A robot arm stands on a cabinet with four posts, and this piece joins those posts to the vehicle's deck. Take x sideways, y rearward and z up from the ground under the wheel axle. The deck's top is z 383, with M6 threads at x/y ±190/-112, ±185/-232 and ±60/-296. The posts are 30 mm square with M8 threads in their ends, at x ±150, y -109 and -255.

Side panels have inner faces at x ±230 and M6 screws at y -195 and -106, z 394; their front flanges reach in to x ±216 at y -223. The rear panel's inner face is y -94. The door's inner face curves from y -320 at the middle to x ±195, y -285, and runs straight from there to x ±230, y -224. Sensor brackets need M5 threads at x ±160, y -176 and -140. Cables rise through the deck between x -80 and 80, y -178 and -135. The arm tips the frame with 105 N m. Yearly need: 100.

Each pair of posts is 146 mm apart fore and aft, so 105 N m pulls on a post with 105 / 0.146 / 2 = 360 N. A plate of 20 mm 6061 takes that easily; the thickness is there for threads. The side panels' M6 holes go 14 mm into its edge, with 6 mm of metal above them and 8 mm below.

The outline is laser-cut, and the holes are drilled and tapped afterwards. M8 screws come up into the posts from below, with countersunk heads so that the plate lies flat on the deck. Six 6.6 mm holes take the deck's screws.

An opening of 240 x 138 mm lets the cables through with room to spare and saves weight. The plate stays 2.5 mm short of door and rear panel, and notches at the front corners clear the side panels' flanges.

The model, in build123d:

```python
"""Cabinet floor. ."""

from build123d import *

CLEAR = {2.5: 2.9, 3: 3.4, 4: 4.5, 5: 5.5, 6: 6.6, 8: 9}
SINK = 2.24  # ISO 10642 head across, in diameters
DECK_TOP = 383
CAB_FLOOR_T = 20
PANEL_T = 2
CAB_X, CAB_NOSE, CAB_CREASE, CAB_CORNER, CAB_REAR = 232, 322, (196, 287), 224, -92
CAB_FLOOR = DECK_TOP + CAB_FLOOR_T
SIDE_Y = -158
SIDE_SCREWS = [(-195, 394), (-106, 394)]
POST_REAR = -109
POST_FRONT = -255
POST_SIDE = 150
CAB_POSTS = [(s * POST_SIDE, y) for s in (1, -1) for y in (POST_REAR, POST_FRONT)]
CAB_SCREWS = [(s * x, y) for s in (1, -1) for x, y in ((190, -112), (185, -232), (60, -296))]
LASER_FOOT = [(160, SIDE_Y - 18), (160, SIDE_Y + 18)]
X = Vector(1, 0, 0)
Z = Vector(0, 0, 1)
CUT = Mode.SUBTRACT


def at(point, way=Z, across=None):
    """A place at a point, with its z along way and its x along across."""
    return Plane(origin=Vector(point), z_dir=Vector(way), x_dir=across).location


def level(points, z, way=Z):
    return [at((x, y, z), way) for x, y in points]


def sideways(points, x, way=X):
    return [at((x, y, z), way) for y, z in points]


def block(xs, ys, zs, mode=Mode.ADD, r=0, along=Axis.Z):
    """A box between limits; a single number stands for plus and minus."""
    spans = [sorted(v) if isinstance(v, (tuple, list)) else (-v, v) for v in (xs, ys, zs)]
    box = Solid.make_box(*(b - a for a, b in spans), Plane(tuple(a for a, b in spans)))
    add(box.fillet(r, box.edges().filter_by(along)) if r else box, mode=mode)


def drill(places, d, depth):
    """Holes that go down from places."""
    with Locations(*places):
        Cylinder(d / 2, depth, align=(Align.CENTER, Align.CENTER, Align.MAX), mode=CUT)


def countersink(places, m, depth):
    drill(places, CLEAR[m], depth)
    with Locations(*places):
        Cone(m / 2, SINK * m / 2, (SINK - 1) * m / 2, align=(Align.CENTER, Align.CENTER, Align.MAX), mode=CUT)


def both_sides(points):
    """A half outline and its mirror image in x."""
    return [*points, *((-x, y) for x, y in reversed(points))]


def cabinet_plan(z, inset=0):
    half = [(CAB_CREASE[0] - 0.6 * inset, 0.85 * inset - CAB_CREASE[1]), (CAB_X - inset, 0.3 * inset - CAB_CORNER), (CAB_X - inset, CAB_REAR - inset)]
    with BuildSketch(Plane.XY.offset(z)) as plan:
        with BuildLine():
            sides = Polyline(*both_sides(half))
            ThreePointArc(sides @ 1, (0, inset - CAB_NOSE), sides @ 0)
        make_face()
    return plan.sketch


with BuildPart() as floor:
    extrude(cabinet_plan(DECK_TOP, PANEL_T + 2.5), CAB_FLOOR_T, dir=Z)
    block(CAB_X - PANEL_T, (-212, CAB_REAR - PANEL_T - 2.5), (DECK_TOP, CAB_FLOOR))
    for s in (1, -1):
        block((s * 208, s * 250), (-270, -212), (DECK_TOP, CAB_FLOOR), CUT, r=6)  # room for the side panel's flange
    block(120, (-270, -132), (DECK_TOP, CAB_FLOOR), CUT, r=15)
    countersink(level(CAB_POSTS, DECK_TOP, -Z), 8, CAB_FLOOR_T)
    drill(level(CAB_SCREWS, CAB_FLOOR), CLEAR[6], CAB_FLOOR_T)
    for s in (1, -1):
        drill(level([(s * x, y) for x, y in LASER_FOOT], CAB_FLOOR), 5, 12)
        drill(sideways(SIDE_SCREWS, s * (CAB_X - PANEL_T), s * X), 6, 14)

result = floor.part
```
